- Four of these hang a liquid tank from two square beams under a drone; 800 a year.
- Datum: the beam's axis, level.
- Beam: 25 mm square, corner radius 2 mm, thin-walled. An M4 bolt crosses it level through its axis, in a sleeve that takes the clamping force.
- The beam's top lies against a deck plate, so nothing may pass over it.
- Tank screw: M4, vertical, rising from below, 6 mm to one side of the beam's middle. Its tip ends 14 mm below the beam's axis. A nut already on it has its top face 20.5 mm below the axis and is to lock against this part.
- Load: 29 N each in hover with a full tank, 58 N in a hard climb.
- Pesticide drips and rinse water.

Since nothing can go over the beam, the hanger is a U that comes up from below and hangs on the cross bolt. It is milled from 6061 and anodised against the drips.

The slot is 25.3 mm wide, which slides over the beam with 0.15 mm a side. The cheeks are 2.85 mm thick and end 7 mm above the bolt's axis. A width of 16 mm leaves about 6 mm of metal on each side of the 4.2 mm bolt hole.

The floor is 8 mm thick and tapped M4, 6 mm off centre. The tank screw engages 6.5 mm of it and stops 1.5 mm short of the beam. The nut then locks against the flat underside. At 58 N the thread is hardly loaded; its length is there for repeated removal of the tank.

The two lower edges are cut back by 5.5 mm.

CAD program (CadQuery, mm):

```python
"""Tank hanger."""

import cadquery as cq

BEAM = 25
HANGER_W, HANGER_CHEEK, HANGER_FLOOR, HANGER_RISE, HANGER_INSET = 16, 3, 8, 7, 6
CLEAR = {3: 3.2, 4: 4.2, 5: 5.2}

HANGER_BOTTOM = -BEAM / 2 - HANGER_FLOOR

beam = (
    cq.Workplane("XY")
    .box(HANGER_W + 2, BEAM + 0.3, BEAM)
    .edges("|X")
    .fillet(2.1)
)
cross_hole = (
    cq.Workplane("XZ", origin=(0, BEAM / 2 + HANGER_CHEEK, 0))
    .circle(CLEAR[4] / 2)
    .extrude(BEAM + 2 * HANGER_CHEEK + 1)
)
tapped_hole = (
    cq.Workplane("XY", origin=(0, -HANGER_INSET, HANGER_BOTTOM))
    .circle(4 / 2)
    .extrude(HANGER_FLOOR + 1.5)
)

hanger = (
    cq.Workplane("XY", origin=(0, 0, HANGER_BOTTOM))
    .box(
        HANGER_W,
        BEAM + 2 * HANGER_CHEEK,
        HANGER_RISE - HANGER_BOTTOM,
        centered=(True, True, False),
    )
    .edges("|X and <Z")
    .chamfer(5.5)
    .cut(beam)
    .cut(cross_hole)
    .cut(tapped_hole)
)

result = hanger
```
